A mower's sprung front bar meets obstacles first. Datum: midway between its two guide rods, where their shoulders end; x forward, z up.

- Rods at y ±17, with M5 threads 9.5 mm long. Springs, 16 mm outside and 13.2 inside, press at x 9.
- A rubber bellows grips an outline of 62 x 22 mm, corners 7, from x 5 to 10.
- Straps, 24 mm high, with eyes 14.8 mm across, reach posts at (−7, ±157). Each post's 3.9 mm screw enters from below, above z 10.5.
- Push-in buffers for 8 mm holes in a 3 mm wall: at (−9.3, ±135), z −8, facing rearward and 20° inward.
- Charging contacts pass overhead, centred at z 31.
- The body behind is 358 mm wide.
- 200 N anywhere on the front, after 20 mm of travel; the springs then hold 83 N.
- Sun, cold and wet.
- 2,000 a year.

This piece is hit for a living, so I choose PP, which gives and recovers. It must be an impact copolymer with a UV stabiliser, as plain PP turns brittle near 0 °C and decays in the sun. It is a hollow arc 358 mm wide and 47 high with 3 mm walls, open below so that the mould's core can leave and water runs out. Its top at z 22 stays 9 mm below the contacts' centres. It is as wide as the body behind: at 340 mm it would leave 9 mm bare on each side, and an obstacle there would meet the body first.

With 200 N in the middle, the buffers take 58.5 N each and the springs 41.5. The bending moment is about 8.6 Nm, and front wall, back wall and top together see some 3 MPa. A push at one end is to be tested. Ribs tie front to back.

Between the ribs the front wall bends by itself. With none between those at y ±45 it would be too weak. Taken as a strip held at both ribs, it would see 200 x 88 / 8 = 2,200 Nmm on 47 x 3² / 6 = 70.5 mm³, or 31 MPa, which is about where PP yields. So two more ribs stand at y ±15. The widest gap between ribs is then 43 mm, and the wall there sees 200 x 43 / 8 = 1,075 Nmm, or about 15 MPa. The longest stretch is at each end: from the last full rib, at y ±127, the slanting wall runs 51 mm to the end wall, as the short rib at the strap's post holds only its top. Taken as held at both ends too, it sees 200 x 51 / 8 = 1,275 Nmm, or about 18 MPa. That counts on the wall's whole height. A push on the lower edge alone, which hangs 12 mm below the ribs, bends less of the wall and sees more, and is to be tested too.

A slide forms the bellows' collar and, inside it, two 12 mm bosses. They take threaded inserts for the rods and centre the springs. Notches in the back let the straps in, and their edges lean 3° where the mould shuts.

The buffers' holes lie at an angle to the mould's pull, so they are drilled afterwards in a jig.

CAD program (build123d, mm):

```python
"""Bumper. x is forward and z up, as in the brief, but the brief's datum lies at (448, 0, 164) here."""

import functools
import math
from build123d import *

SIDES = (-1, 1)  # right, left
WALL = 3
DRAFT = math.tan(math.radians(1))
PIN_DRAFT = 0.55 * DRAFT  # the least that cores and ribs get
SHUT_OFF = math.tan(math.radians(3))  # the lean of edges along which a mould's halves shut on each other
CUT = Mode.SUBTRACT
PILOT = {2.9: 2.4, 3.9: 3.25, 4.8: 4}  # mouths of the cored holes for thread-forming screws
BUMPER_PLAN = [(486, 86, 430), (451.7, 179, 6), (422.7, 179, 6), (458, 82, 400)]  # as wide as the body behind
BUMPER_Z = 139
BUMPER_TOP = 186
BUMPER_SEAM_Y = 47
ROD_Z = 164
ROD_Y = 17
ROD_THREAD = 9.5
GUIDE_X = 409
BUMPER_SEAT_X, SPRING_SEAT_X, BUMPER_BACK_X = 448, 457, 458
END_BUFFER_Y = 135
END_BUFFER_Z = 156
END_BUFFER_HOLE = 8
COLLAR = (62, 22, 7)  # what the bellows' cuffs grip: width, height, corner
STRAP_Z = 150
STRAP_H = 24
DECK_POST = (395, 157)
BUMPER_POST = (441, 157)


def outline(corners, plane=Plane.XY):
    """A closed wire through corners (u, v) or (u, v, radius)."""
    points, bends = [Vector(c[0], c[1]) for c in corners], []
    for k, (point, corner) in enumerate(zip(points, corners)):
        back, on = (points[k - 1] - point).normalized(), (points[(k + 1) % len(points)] - point).normalized()
        radius, half = corner[2] if len(corner) > 2 else 0, math.radians(back.get_angle(on)) / 2
        reach = radius / math.tan(half)
        bends.append([point + back * reach, point + (back + on).normalized() * (radius / math.sin(half) - radius), point + on * reach] if radius else [point])
    bends, edges = [[plane.from_local_coords(p) for p in bend] for bend in bends], []
    for bend, following in zip(bends, bends[1:] + bends[:1]):
        edges += [Edge.make_three_point_arc(*bend)] if len(bend) > 1 else []
        edges.append(Edge.make_line(bend[-1], following[0]))
    return Wire(edges)


def inset(corners, by):
    """The corners of an anticlockwise outline, moved inward."""
    points, moved = [Vector(c[0], c[1]) for c in corners], []
    for k, (point, corner) in enumerate(zip(points, corners)):
        a, b = (Vector(0, 0, 1).cross(way).normalized() for way in (point - points[k - 1], points[(k + 1) % len(points)] - point))
        new = point + (a + b) * (by / (1 + a.dot(b)))
        moved.append((new.X, new.Y, corner[2] - math.copysign(1, a.cross(b).Z) * by if len(corner) > 2 and corner[2] else 0))
    return moved


def whole(half):
    """A plan from its left half."""
    return half + [(x, -y, r) for x, y, r in reversed(half)]


def oblong(length, width, radius=0, x=0, y=0):
    return whole([(length / 2, width / 2, radius), (-length / 2, width / 2, radius)]) if not (x or y) else [(u + x, v + y, r) for u, v, r in oblong(length, width, radius)]


def walls(corners, *levels, plane=Plane.XY):
    """A drafted extrusion of a plan through levels (height, inset)."""
    steps = []
    for (z0, by0), (z1, by1) in zip(levels, levels[1:]):
        step = prism(inset(corners, by0), z0, z1, plane)
        sides = [face for face in step.faces() if abs(face.normal_at().dot(plane.z_dir)) < 0.5]
        steps.append(step if by0 == by1 else step.draft(sides, plane.offset(z0), math.degrees(math.atan((by1 - by0) / (z1 - z0)))))
    return steps[0].fuse(*steps[1:]) if len(steps) > 1 else steps[0]


def prism(corners, start, end, plane=Plane.XY):
    return Solid.extrude(Face(outline(corners, plane.offset(start))), plane.z_dir * (end - start))


def pin(start, end, d, end_d=None):
    """A boss, peg or core pin between two points, drafted from d to end_d."""
    way = Vector(end) - Vector(start)
    plane = Plane(origin=start, z_dir=way)
    return Solid.make_cone(d / 2, end_d / 2, way.length, plane) if end_d else Solid.make_cylinder(d / 2, way.length, plane)


def post(z0, z1, d, end_d=None):
    return pin((0, 0, z0), (0, 0, z1), d, end_d)


def rib(a, b, root_z, tip_z, root=1.8):
    """A drafted rib between two points of the plan."""
    way = Vector(b) - Vector(a)
    plane = Plane(origin=(Vector(a) + Vector(b)) / 2, x_dir=way, z_dir=(0, 0, 1))
    return walls(oblong(way.length, root), (root_z, 0), (tip_z, PIN_DRAFT * abs(tip_z - root_z)), plane=plane)


def screw_bosses(spots, root_z, face_z, screw, d=8, floor=1, blend=0):
    """Drafted bosses with their cored holes, added to the piece in hand; they start 1 inside the wall."""
    way, taper = math.copysign(1, face_z - root_z), 2 * PIN_DRAFT * abs(face_z - root_z)
    with Locations(*spots):
        add(post(root_z - way, face_z, d + taper, d))
        if blend:
            fillet(edges(Select.NEW), blend)
        add(post(root_z + way * floor, face_z, PILOT[screw] - taper, PILOT[screw]), mode=CUT)


def bores(spots, z0, z1, d):
    with Locations(*spots):
        add(post(z0, z1, d), mode=CUT)


def crowned(corners, z0, lean, roof, edge, wall=0):
    """A drafted block under a roof, with its top edge rounded; with wall, the room inside it."""
    top, slope = roof.bounding_box().max.Z + 2, math.tan(math.radians(lean))
    with BuildPart() as block:
        add(walls(corners, (z0 - bool(wall), wall - bool(wall) * slope), (top, wall + (top - z0) * slope)))
        add(roof, mode=Mode.INTERSECT)
        rim = [e for face in block.faces() if face.normal_at().Z > 0.5 for e in face.edges()]
        fillet([e for e in rim if rim.count(e) == 1], max(edge - wall, 0.8))
    return block.part


def level_roof(z):
    return prism(oblong(1200, 600), z - 200, z)


def facing(point, way=(0, 0, 1)):
    """The place of a copy whose z axis points that way."""
    return Location(Plane(origin=point, x_dir=(0, 1, 0) if abs(Vector(way).X) > 0.9 else (1, 0, 0), z_dir=way))


BUMPER_GUIDE = facing((GUIDE_X, 0, ROD_Z), (1, 0, 0))
BUMPER_SWEEP = (BUMPER_PLAN[3][0] - BUMPER_PLAN[2][0]) / (BUMPER_PLAN[2][1] - BUMPER_PLAN[3][1])  # of its back, toward the ends
END_BUFFER_X = BUMPER_PLAN[3][0] - (END_BUFFER_Y - BUMPER_PLAN[3][1]) * BUMPER_SWEEP
END_BUFFERS = [Location(Plane(origin=(END_BUFFER_X, s * END_BUFFER_Y, END_BUFFER_Z), x_dir=(0, 0, 1), z_dir=(-1, -s * BUMPER_SWEEP, 0))) for s in SIDES]
RODS = [(s * ROD_Y, 0) for s in SIDES]


@functools.cache
def bumper_body(wall=0):
    return crowned(whole(BUMPER_PLAN), BUMPER_Z, 1, level_roof(BUMPER_TOP - wall), 4, wall)


def strap_notches():
    """Where the straps enter the bumper's back."""
    low, high = BUMPER_Z - 2, STRAP_Z + STRAP_H + 0.5
    half, flare = 7.7, (high - low) * SHUT_OFF
    section = [(-half - flare, low), (half + flare, low), (half, high), (-half, high)]
    return [prism([(s * BUMPER_POST[1] + y, z) for y, z in section], DECK_POST[0], BUMPER_POST[0] - 3.5, Plane.YZ) for s in SIDES]


drilled = True

seat, floor, back = (x - GUIDE_X for x in (BUMPER_SEAT_X, SPRING_SEAT_X, BUMPER_BACK_X + 2))
posts = [(BUMPER_POST[0], s * BUMPER_POST[1]) for s in SIDES]
with BuildPart() as bumper:
    add(bumper_body())
    with Locations(BUMPER_GUIDE):  # collar of the bellows, with the springs' seat and the bosses of the rods' inserts
        add(walls(oblong(*COLLAR), (back - 8, 0.1), (back, 0)).cut(walls(oblong(*COLLAR), (back - 8, 2), (floor, 2.1))))
        with Locations(*RODS):
            add(post(back, seat, 12.3, 12))
        bores(RODS, seat, seat + ROD_THREAD + 1, 6)
    add(bumper_body(WALL), mode=CUT)
    add([rib((420, s * y), (490, s * y), BUMPER_TOP, BUMPER_Z + 12, 2) & bumper_body(1) for y in (15, 45, 90, END_BUFFER_Y - 8) for s in SIDES])  # the front wall spans at most 43 between them, and 51 from the last to the end wall
    add([rib((420, y), (490, y), BUMPER_TOP, STRAP_Z + STRAP_H + 1.5, 2) & bumper_body(1) for _, y in posts])
    screw_bosses(posts, BUMPER_TOP - WALL, STRAP_Z + STRAP_H + 0.5, 3.9, 8.6, 0)
    add(strap_notches(), mode=CUT)
    add([prism(oblong(70, 1, x=BUMPER_BACK_X, y=s * BUMPER_SEAM_Y), BUMPER_TOP - 0.5, BUMPER_TOP) for s in SIDES], mode=CUT)  # seam lines
    if drilled:
        add([post(-WALL - 1, 1, END_BUFFER_HOLE).moved(place) for place in END_BUFFERS], mode=CUT)

result = bumper.part
```
